In a robot's leg, a crank high in the thigh moves the shank through this link, which both pushes and pulls.

Requirements:
- It connects two parallel pins of 16 mm diameter, 450 mm apart. Both oscillate through 115°.
- Load: 11.2 kN either way, at both ends of the travel.
- Within 75 mm of each pin the neighbours leave only 12 mm along the pin, centred on the link. Further along there is 40 mm.
- A shaft of 32 mm diameter, parallel to the pins, crosses the link's plane near one end. At the ends of the travel its centre comes within 26.9 mm of the line between the pins.
- In the middle of the travel, the ribs of the thigh's front wall stand 9.8 mm from that line.
- No regreasing; dry, inside the thigh.
- 100 a year.

Buckling decides this rod. Its half width can't exceed 26.9 - 16 = 10.9 mm at the crossing shaft, and 9.8 mm at the wall's ribs, so I make it 18 mm wide, which leaves 1.9 mm at the shaft and 0.8 mm at the ribs.

At the pins it is 11 mm thick, for 0.5 mm of play on each side. A bar of 11 mm throughout, taken as pin-ended, would buckle sideways at π² × 71,000 × 1,996 / 450² = 6.9 kN, which is too little. So the rod is 22 mm thick from 82 mm behind each pin. With those necks it carries about 33 kN, three times the load.

The eyes are 25 mm across with 18 mm bores, for pressed dry bushes with 1 mm walls. A bush 10 mm long sees 11,200 / (16 × 10) = 70 MPa. Beside the bore, 2 × 3.5 × 11 mm of metal carries 145 MPa, well within 7075-T6.

Milling from plate gives both thicknesses and both bores without tooling.

The model, in FreeCAD:

```python
"""Knee rod. Pin-ended it buckles at 33 kN, three times what the drive's peak puts on it."""

import math
import FreeCAD as App
import Part
from FreeCAD import Vector

THIGH_L = 600


def outline(circles):
    """A face drawn counter-clockwise as a taut belt round circles (u, v, r); a negative r is a hollow, 0 a sharp corner."""
    normals, edges = [], []
    for (u, v, r), (u2, v2, r2) in zip(circles, circles[1:] + circles[:1]):
        normals.append(math.atan2(v2 - v, u2 - u) - math.acos(max(-1, min(1, (r - r2) / math.hypot(u2 - u, v2 - v)))))
    on = lambda c, a: Vector(c[0] + c[2] * math.cos(a), c[1] + c[2] * math.sin(a), 0)
    for k, c in enumerate(circles):
        a, b, following = normals[k - 1], normals[k], circles[(k + 1) % len(circles)]
        sweep = (b - a) % math.tau if c[2] > 0 else -((a - b) % math.tau)
        if (on(c, a) - on(c, b)).Length > 1e-5:
            edges.append(Part.Arc(on(c, a), on(c, a + sweep / 2), on(c, b)).toShape())
        if (on(c, b) - on(following, b)).Length > 1e-5:
            edges.append(Part.LineSegment(on(c, b), on(following, b)).toShape())
    return Part.Face(Part.Wire(edges))


def bore(x, z, d, depth, lead):
    """A seat with a lead-in."""
    hole = Part.makeCylinder(d / 2, depth + 2, Vector(x, 0, z - depth - 1))
    return hole.fuse(Part.makeCone(d / 2, d / 2 + lead, lead, Vector(x, 0, z - lead)))


KNEE_DRIVE = 150
KNEE_PIN_D = 16
ROD_T = 11
ROD_EYE_R = 12.5
ROD_W, ROD_BODY, ROD_NECK = 18, 22, 82  # between its necks, which pass crank and shank, it is twice as thick
length = THIGH_L - KNEE_DRIVE
eye_r = ROD_EYE_R
hole_d = KNEE_PIN_D + 2
half_width = ROD_W / 2
thickness = ROD_T
neck = ROD_NECK
body = ROD_BODY

blend, step = 2 * eye_r, (body - thickness) / 2
reach = math.sqrt((eye_r + blend) ** 2 - (half_width + blend) ** 2) + 0.01
flank = [(0, 0, eye_r), (reach, -half_width - blend, -blend), (length - reach, -half_width - blend, -blend)]

link = outline(flank + [(length - u, -v, r) for u, v, r in flank]).extrude(Vector(0, 0, thickness))
link = link.fuse(Part.makeBox(length - 2 * neck, 2 * half_width, body, Vector(neck, -half_width, -step))).removeSplitter()
for x in (0, length):
    link = link.cut(bore(x, thickness, hole_d, thickness, 0.3))

result = link.removeSplitter()
Part.show(result)
```
